A powered shoulder lifts the wearer's left arm through this cuff. Datum: the shoulder axis at x 0, with x down the arm, y rearward, and z 0 on the inner face of the metal link.

The arm's axis runs at z −82, and arms measure 240 to 380 mm round. The drive pushes the arm forward with 40 N m, about 330 N at x 121.

The link is flat and 52 mm wide. It offers M5 threads at x 84 and 110 on its middle, and M4 threads at x 155.5, y ±21.5. Clamp screws with 10 mm washers at x 170 and 195 must stay free. So must a sensor's bracket, which stands 15 mm off the link's inner face and ends at x 72. A loose cover outside the link has edges at y ±47, z 6, which need support near x 108. A tray for circuit boards lies beside the link at z 8.3, out to y ±36.

A 52 mm strap with a bought ratchet buckle closes the front. The buckle's base is 41 by 20 mm, with two M3 screws 9 mm apart, 5 mm from its end toward the link. The cuff is worn over clothes and will be padded. Ten a year, and ten mirrored.

The push comes from behind, so that side has to be stiff, while the front only has to close. The back is a trough of 60 mm radius, which suits the thickest arm, 158 mm long and 2.5 thick. Ribs 3 mm thick carry it to a saddle on the link.

With the arm 82 mm from the link, 330 N tips the saddle with 27 N m. The M4 screw on the pulled side, 47 mm from the saddle's far edge, holds that with about 570 N; the saddle is as wide as the link there. It ends at x 163.5, 1.5 mm short of the clamp screw's washer.

The front is a tongue only 1.2 mm thick, which a thick arm pushes open. The strap doubles back round a bar on the trough's edge, between posts 53 mm apart, so it adjusts over the whole range. A bar level with the strap on an arm of 45 mm radius would stand 12 mm inside the trough's 60 mm radius, and its posts 15 mm, and they would dig into the thickest arm. So the bar lies 15 mm further out, 3 mm outside that radius, and the 1.5 mm webbing passes between it and the arm. The posts are rooted on the trough's back and stay outside the radius too. The strap has further to go, there and back, so its designer is asked to make it 25 mm longer. The buckle has a flat seat with holes for inserts. Two horns beside the link hold up the cover. So many shapes in one piece, at ten a year, call for sintering in PA12.

CAD program (CadQuery, mm):

```python
"""Upper cuff left."""

import math
import cadquery as cq

UPPER_ARM = 280
CLEAR = {2.5: 2.9, 3: 3.4, 4: 4.5, 5: 5.5}
INSERT_L = 6
LINK_T = 8
CHANNEL_W = 52
CUFF_HOLES = [(84, 0), (110, 0)]
DRIVER_W = 72
UPPER_COVER = [(44, 26, 13, 54), (82, 47, 6, 61), (160, 47, 6, 61)]  # x, half width, inner and outer face
ARM_AXIS = -82
ARM_R = 45
CUFF_T = 2.5
TROUGH_R, TROUGH_ARC, TROUGH_SPAN = 60, (20, 128), (42, 200)  # the back of the cuff, which takes an arm of 380 round
TROUGH_RIBS, TROUGH_RIB_T, SADDLE_SPAN, SADDLE_HOLES = (76, 112, 149, 162), 3, (74.5, 163.5), [(155.5, -21.5), (155.5, 21.5)]
LAP_T, LAP_END = 1.2, -72  # the thin tongue under the strap's end, which a thick arm pushes open
BAND_SPAN, LATCH_X, LATCH_Z = (66, 130), 108, -32
LATCH_SPAN = (-13, 28)
LATCH_W = 20
LATCH_HOLES = [(23, -4.5), (23, 4.5)]
STRAP_SPAN = (70, 122)
STRAP_ARC = (180, 290)
WEBBING_T = 1.5
STRAP_TURN_R = 3
STRAP_BAR_AT = (10.2, 5.4)  # how far outside the trough's radius, and degrees past its edge: the strap passes between bar and thickest arm


def polar(radius, angle):
    return radius * math.cos(math.radians(angle)), radius * math.sin(math.radians(angle))


def prism(points, z0, z1, plane="XY", radius=0):
    """A polygon extruded between two heights over a plane, with round corners if a radius is given."""
    base = cq.Workplane(plane).workplane(offset=z0)
    body = base.polyline(points).close().extrude(z1 - z0)
    if radius:
        body = body.edges(cq.selectors.ParallelDirSelector(base.plane.zDir)).fillet(radius)
    return body


def boss(d, z0, z1, at=((0, 0),), plane="XY"):
    return cq.Workplane(plane).workplane(offset=z0).pushPoints(at).circle(d / 2).extrude(z1 - z0)


def block(xs, ys, zs, radius=0, plane="XY"):
    """A rectangle, with round corners if a radius is given, extruded between two heights."""
    return prism([(xs[0], ys[0]), (xs[1], ys[0]), (xs[1], ys[1]), (xs[0], ys[1])], zs[0], zs[1], plane, radius)


def about(width, middle=0):
    return middle - width / 2, middle + width / 2


def band(span, radius, thickness, arc, centre=(0, ARM_AXIS)):
    """A shell round the wearer's arm; angles run from the outer side toward the back."""
    c, s = polar(1, arc[0])
    return (
        cq.Workplane(cq.Plane((0, *centre), (1, 0, 0), (0, -c, s)))
        .moveTo(sum(span) / 2, radius + thickness / 2)
        .rect(span[1] - span[0], thickness)
        .revolve(arc[1] - arc[0], (0, 0, 0), (-1, 0, 0))
    )


def off_arm(radius, angle, centre=(0, ARM_AXIS)):
    """The y and z of a point round the arm."""
    z, y = polar(radius, angle)
    return centre[0] + y, centre[1] + z


STRAP_R = ARM_R + CUFF_T
LATCH_R = STRAP_R + WEBBING_T
RETURN_R = LATCH_R + 0.2
LATCH = cq.Plane((LATCH_X, -LATCH_R, LATCH_Z), (0, 0, 1), (0, -1, 0))
TROUGH = off_arm(ARM_R - TROUGH_R, TROUGH_ARC[0])
STRAP_BAR = off_arm(TROUGH_R + STRAP_BAR_AT[0], TROUGH_ARC[1] + STRAP_BAR_AT[1], TROUGH)
STRAP_REACH = math.dist(STRAP_BAR, (0, ARM_AXIS))
STRAP_LANDS = STRAP_ARC[0] + math.degrees(math.acos((RETURN_R - STRAP_TURN_R) / STRAP_REACH) - math.asin(STRAP_BAR[0] / STRAP_REACH))


def make_upper_cuff():
    """The drive lifts the arm by the long trough behind it, whose ribs stand on a saddle. At the M4 screws this is as wide as the link."""
    half, first, last = CHANNEL_W / 2, *TROUGH_ARC
    middle = cq.Plane((0, *TROUGH), (1, 0, 0), (0, *off_arm(1, (first + last) / 2, (0, 0))))
    part = band(TROUGH_SPAN, TROUGH_R, CUFF_T, TROUGH_ARC, TROUGH)
    part = part.intersect(block(TROUGH_SPAN, about(104), (0, 80), 24, middle))

    start, mid, end = [off_arm(TROUGH_R + depth, angle, TROUGH) for depth, angle in ((4, last), (9, 94), (15, 60))]
    for x in TROUGH_RIBS:
        rib = (
            cq.Workplane("YZ")
            .workplane(offset=x - TROUGH_RIB_T / 2)
            .moveTo(*start)
            .threePointArc(mid, end)
            .lineTo(half, 0)
            .lineTo(0, 0)
            .lineTo(*TROUGH)
            .close()
            .extrude(TROUGH_RIB_T)
        )
        part = part.union(rib.cut(boss(2 * (TROUGH_R + 1), 0, UPPER_ARM, [TROUGH], "YZ")))

    part = part.union(band(BAND_SPAN, ARM_R, LAP_T, (LAP_END, first)))
    web = prism([(100, -30), (148, -30), (146, -40), (128, -66), (100, -66)], 0, 50, "XZ")
    part = part.union(web.intersect(boss(2 * (ARM_R + LAP_T), 0, UPPER_ARM, [(0, ARM_AXIS)], "YZ")))

    saddle = (
        block(SADDLE_SPAN, about(32), (-42, 0), 1)  # foot on the link
        .union(block(LATCH_SPAN, about(LATCH_W), (-8, 0), 3, LATCH))  # seat of the buckle
        .union(block((0, LATCH_SPAN[1]), about(LATCH_W), (10 - LATCH_R, 0), 3, LATCH))
        .cut(boss(2 * TROUGH_R, 0, UPPER_ARM, [TROUGH], "YZ"))
    )
    part = part.union(saddle)
    part = part.union(block(SADDLE_SPAN, (0, half), (-4, 0)))
    part = part.union(block((TROUGH_RIBS[-2] - TROUGH_RIB_T / 2, SADDLE_SPAN[1]), about(CHANNEL_W), (-6, 0)))
    for x in TROUGH_RIBS[-2:]:
        part = part.union(prism([(0, 0), (-half, 0), (-half, -6), (-15, -32), (0, -32)], *about(TROUGH_RIB_T, x), "YZ"))

    # the strap's bar on its two posts
    length = BAND_SPAN[1] - BAND_SPAN[0]
    bar_plane = cq.Workplane("YZ", origin=(BAND_SPAN[0], *STRAP_BAR))
    bar = bar_plane.center(-3, 0).slot2D(6 + 2 * STRAP_TURN_R - 0.1, 2 * STRAP_TURN_R - 0.1).extrude(length)
    flats = (
        cq.Workplane("YZ", origin=(BAND_SPAN[0], *STRAP_BAR))
        .transformed(rotate=(0, 0, STRAP_ARC[0] - STRAP_LANDS))
        .rect(30, 2 * STRAP_TURN_R - 0.05)
        .extrude(length)
    )
    part = part.union(bar.intersect(flats))
    post = [off_arm(TROUGH_R + r, last + angle, TROUGH) for r, angle in ((1, -20), (4, -20), (15, 3), (15, 11), (2, 14), (1, -3))]  # clear of the thickest arm
    for span in ((BAND_SPAN[0] - 1, STRAP_SPAN[0] - 0.5), (STRAP_SPAN[1] + 0.5, BAND_SPAN[1] + 1)):
        part = part.union(prism(post, *span, "YZ", 1))

    for x in (LATCH_X - 20, LATCH_X + 20):
        part = part.union(block(about(13, x), (-42, -10), (-22, -8), 3))
        part = part.cut(block(about(9, x), (-40, -17), (-20, -8), 1))

    for side in (-1, 1):  # horns on which the arm covers bear
        tip, foot = UPPER_COVER[1][1] - 1, UPPER_COVER[1][2] - 0.3
        horn = [(14, -5), (tip, -5), (tip, foot), (DRIVER_W / 2, foot), (DRIVER_W / 2, LINK_T), (half + 1, LINK_T), (half + 1, 0), (14, 0)]
        part = part.union(prism([(side * y, z) for y, z in horn], *about(18, LATCH_X), "YZ"))
        part = part.cut(block(about(14, LATCH_X), (side * (half + 3), side * (tip - 2)), (-3, LINK_T), 1))

    part = part.cut(block(about(LATCH_W - 5, LATCH_X), (-38, -17), (-29, 0), 1))
    for xs in ((92, 102), (118, 147.5), (150.5, 160.5)):
        part = part.cut(block(xs, about(27), (-33, 0), 2))
    part = part.cut(boss(2 * ARM_R, 0, UPPER_ARM, [(0, ARM_AXIS)], "YZ"))
    for thread, at in ((5, CUFF_HOLES), (4, SADDLE_HOLES)):
        part = part.cut(boss(CLEAR[thread], -6, 0, at))
        part = part.cut(boss(thread + 5.6, -60, -6, at))
    return part.cut(boss(4, -INSERT_L - 1.5, 0, LATCH_HOLES, LATCH))


result = make_upper_cuff()
```
